Right wall of a control cabinet, seen from the door, 382 mm deep and 732 mm high; 100 a year. Positions are mm back from the front edge / up from the bottom.

- Door, 10 kg and 705 mm wide, on two hinges with M4 screws: 9 / 112, 148, 624, 660.
- The door's seal presses on a strip 7 to 22 mm inward from this wall's outer face.
- At the rear, a 3 mm plate with the drives is welded in; its edge stops 6 mm short of the outer face.
- Rear hood, M4 screws from outside: 368 / 60, 230, 390, 550, 695.
- Options, M4: 85 / 554, 109 / 720, 334 / 720.
- Cable clamp inside, held by one M4 screw from outside: 121 / 174.
- Cooling air: 20 m³/h at no more than 2 m/s, through a 190 × 82 mm filter mat stuck inside, centred at 230 / 152.

Door seal and drive plate both need a face square to the wall, so the sheet is folded in by 25 mm at front and rear. The front lip backs the seal's strip with 3 mm to spare, and the rear lip laps the drive plate by 19 mm for welding. The folds also stiffen the 732 mm edges, so 2 mm DC01 is enough.

The door pulls at its upper hinge with 98 N × 0.35 m / 0.512 m = 67 N. Two millimetres of sheet hold under three turns of M4, so the hinge, hood and option points get 5.4 mm holes for self-clinching nuts. The clamp brings its own thread and needs only a 4.5 mm hole.

Air enters through 15 upright slots, 6 × 42 mm. Their 3660 mm² pass 20 m³/h at 1.5 m/s, and the mat overlaps them by about 20 mm all round.

The blank is laser-cut and folded, its nut holes drilled in a jig, and the wall powder-coated with the welded cabinet.

The part in build123d (millimetres):

```python
"""Cabinet hinge wall. The origin is the middle of its outer face; X points toward the door, Y up and Z into the cabinet.
The constants are places in the whole machine, where X runs back from the door and Z up: the wall's front edge is at X 395, its bottom at Z 170."""

from collections import namedtuple
from build123d import *

HERE = Location()
UP, DOWN, EAST, WEST, NORTH, SOUTH = (0, 0, 1), (0, 0, -1), (1, 0, 0), (-1, 0, 0), (0, 1, 0), (0, -1, 0)
LEAD_IN = 0.5
Metric = namedtuple("Metric", "pitch clearance counterbore head key")
METRIC = {
    3: Metric(0.5, 3.4, 6.5, 5.5, 2.5), 4: Metric(0.7, 4.5, 8, 7, 3), 5: Metric(0.8, 5.5, 10, 8.5, 4), 6: Metric(1, 6.6, 11, 10, 5),
    8: Metric(1.25, 9, 15, 13, 6), 10: Metric(1.5, 11, 18, 16, 8), 12: Metric(1.75, 13.5, 20, 18, 10), 16: Metric(2, 17.5, 26, 24, 14),
    20: Metric(2.5, 22, 33, 30, 17), 22: Metric(1.5, 23, 30, 26, 0), 25: Metric(1.5, 26, 36, 33, 0),  # 22 and 25: fine threads of sockets and glands
}
Holes = namedtuple("Holes", "kind way points d depth through above screw cored", defaults=(True, 0, 0, 0))


def clear(way, points, screw, depth, sunk=0):
    """Clearance holes. The points are where the screws' heads bear."""
    return Holes("drill", way, points, METRIC[screw].clearance, depth, True, sunk, screw)


def tapped(way, points, screw, depth, through=False):
    return Holes("tap", way, points, screw, depth, through, 0, screw)


def drilled(way, points, d, depth, through=True):
    return Holes("drill", way, points, d, depth, through)


def grid(xs, ys, z=0):
    return [(x, y, z) for x in xs for y in ys]


def on(frame, points):
    return [tuple((frame * Pos(*p)).position) for p in points]


def aim(frame, way=UP):
    return tuple(round(v, 6) + 0.0 for v in (frame * Pos(*way)).position - frame.position)


def within(frame, holes):
    """Holes laid out on the assembly, in the coordinates of the piece that stands at frame."""
    return holes._replace(way=aim(frame.inverse(), holes.way), points=on(frame.inverse(), holes.points))


def under(holes, depth, through=True):
    """The tapped holes that the screws in these clearance holes go into."""
    return tapped(holes.way, [tuple(Vector(p) - Vector(holes.way) * holes.depth) for p in holes.points], holes.screw, depth, through)


def both(v):
    return (-v, v)


def lathed(profile, at=HERE):
    """The solid that a closed outline of (radius, z) sweeps about Z."""
    return at * Solid.revolve(Face(Wire.make_polygon([(r, 0, z) for r, z in profile])), 360, Axis.Z)


def block(xs, ys, zs, at=HERE, mode=Mode.ADD):
    with Locations(at * Pos(sum(xs) / 2, sum(ys) / 2, sum(zs) / 2)):
        Box(abs(xs[1] - xs[0]), abs(ys[1] - ys[0]), abs(zs[1] - zs[0]), mode=mode)


def hole_profile(h):
    r, over = h.d / 2, 0.01
    if h.kind == "recess":
        return [(0, 0), (r, 0), (r, h.above), (0, h.above)]
    mouth = [(0, over), (r, over)]
    if h.kind == "seat":
        mouth = [(0, over), (r + LEAD_IN + over, over), (r, -LEAD_IN)]
    elif h.above:
        mouth = [(0, h.above + over), (METRIC[h.screw].counterbore / 2, h.above + over), (METRIC[h.screw].counterbore / 2, 0), (r, 0)]
    if h.through or h.kind == "seat":
        return [*mouth, (r, -h.depth - over * h.through), (0, -h.depth - over * h.through)]
    if h.kind == "drill":
        return [*mouth, (r, -h.depth), (0, -h.depth - 0.182 * h.d)]
    core, deep = pilot_hole(h)
    return [*mouth, (r, -h.depth), (core / 2, -h.depth), (core / 2, -deep), (0, -deep - 0.182 * core)]


def pilot_hole(h):
    """Diameter and depth of the hole that a tap or reamer follows."""
    if h.kind == "ream":
        return round(h.d - 0.2, 1), h.depth + 1.5
    pitch = METRIC[h.screw].pitch
    return round(h.d - pitch + 0.001, 1), h.depth + 3 * pitch


def drill(*patterns):
    for h in patterns:
        cutter = lathed(hole_profile(h))
        add([Plane(p, z_dir=h.way).location * cutter for p in h.points], mode=Mode.SUBTRACT)


Folded = namedtuple("Folded", "w l t flanges")  # outer sizes, thickness, and the outer height of the flange on each side


def fold(s):
    """A sheet with its underside on z = 0 and flanges bent up; the inside radius is one thickness."""
    bend = 2 * s.t
    edge = {side: (s.w if side[0] else s.l) / 2 - (bend if side in s.flanges else 0) for side in (EAST, WEST, NORTH, SOUTH)}
    xs, ys = (-edge[WEST], edge[EAST]), (-edge[SOUTH], edge[NORTH])
    block(xs, ys, (0, s.t))
    for side, height in s.flanges.items():
        half = min(map(abs, ys if side[0] else xs)) - (s.t if len(s.flanges) > 2 else 0)
        with BuildSketch(Plane((0, 0, 0), x_dir=side, z_dir=Vector(side).cross(Vector(UP)))) as leg:
            with Locations((edge[side], bend)):
                Circle(bend)
                Circle(s.t, mode=Mode.SUBTRACT)
                Rectangle(bend, bend, align=(Align.MIN, Align.MAX), mode=Mode.INTERSECT)
            with Locations((edge[side] + s.t, bend)):
                Rectangle(s.t, height - bend, align=Align.MIN)
        extrude(leg.sketch, half, both=True)


SKID_TOP = 160
DECK = 10
DECK_TOP_Z = SKID_TOP + DECK
SKIN = 2
CLINCH_HOLE = 5.4
CABINET_X, CABINET_Y, CABINET_TOP, CABINET_PLATE = (375, 900), (945, 1650), 905, 3
DOOR_DEPTH = 16
DOOR_GAP = 4
LIP = 25
HOOD_SEAM = 752
HOOD_LAP = 25
CABINET_HEIGHT = CABINET_TOP - CABINET_PLATE - DECK_TOP_Z
CABINET_MID_Z, WALL_X = DECK_TOP_Z + CABINET_HEIGHT / 2, (CABINET_X[0] + DOOR_DEPTH + DOOR_GAP, HOOD_SEAM + HOOD_LAP)
WALL = Folded(WALL_X[1] - WALL_X[0], CABINET_HEIGHT, SKIN, {EAST: LIP, WEST: LIP})
WALLS = [Plane((sum(WALL_X) / 2, y, CABINET_MID_Z), x_dir=x, z_dir=z).location for y, x, z in zip(CABINET_Y, (WEST, EAST), (NORTH, SOUTH))]
HINGE_Z = (300, 812)
HINGE_LEAF = (19, 54, 3)
HINGES = [Plane((WALL_X[0] - 1, CABINET_Y[0], z), x_dir=EAST, z_dir=SOUTH).location for z in HINGE_Z]
HINGE_SCREWS = {side: clear(UP, grid([10 * side], both(18), HINGE_LEAF[2]), 4, HINGE_LEAF[2]) for side in both(1)}  # door, wall
REAR_HOOD_SCREWS = [clear(out, [(HOOD_SEAM + 11, y + out[1] * SKIN, z) for z in (230, 400, 560, 720, 865)], 4, SKIN) for y, out in zip(CABINET_Y, (SOUTH, NORTH))]
Inlet = namedtuple("Inlet", "at columns rows slot mat")
INLET_PITCH = 10
INLET_SLOT = 6
INLETS = [Inlet(Pos(*on(wall.inverse(), [(x, y, z)])[0]), *rest) for wall, y, (x, z, *rest) in zip(WALLS, CABINET_Y, [(625, 322, 15, 1, 42, (190, 82)), (590, 320, 24, 2, 84, (280, 220))])]
WALL_FIXINGS = drilled(SOUTH, [(x, CABINET_Y[0], z) for x, z in ((480, 724), (504, 890), (729, 890))], CLINCH_HOLE, SKIN)
WALL_CLAMP = Plane((516, CABINET_Y[0] + SKIN, 344), x_dir=DOWN, z_dir=NORTH).location
WALL_CLAMP_SCREW = clear(SOUTH, on(WALL_CLAMP, [(0, 0, -SKIN)]), 4, SKIN)


def clinched(screws, frame=HERE):
    """The holes for the self-clinching nuts that these screws go into."""
    return drilled(aim(frame, screws.way), on(frame, under(screws, SKIN).points), CLINCH_HOLE, SKIN)


def wall_holes(side):
    return [within(WALLS[side], h) for h in (*(clinched(HINGE_SCREWS[1], at) for at in HINGES if side == 0), clinched(REAR_HOOD_SCREWS[side]), *[WALL_FIXINGS] * (side == 0))]


def make_cabinet_wall(side, *holes):
    inlet = INLETS[side]
    with BuildPart() as wall:
        fold(WALL)
        with BuildSketch():
            with Locations(inlet.at), GridLocations(INLET_PITCH, inlet.slot + 8, inlet.columns, inlet.rows):
                SlotOverall(inlet.slot, INLET_SLOT, rotation=90)
        extrude(amount=SKIN, mode=Mode.SUBTRACT)
        drill(*wall_holes(side), *(within(WALLS[side], h) for h in holes))
    return wall.part


result = make_cabinet_wall(0, WALL_CLAMP_SCREW)
```
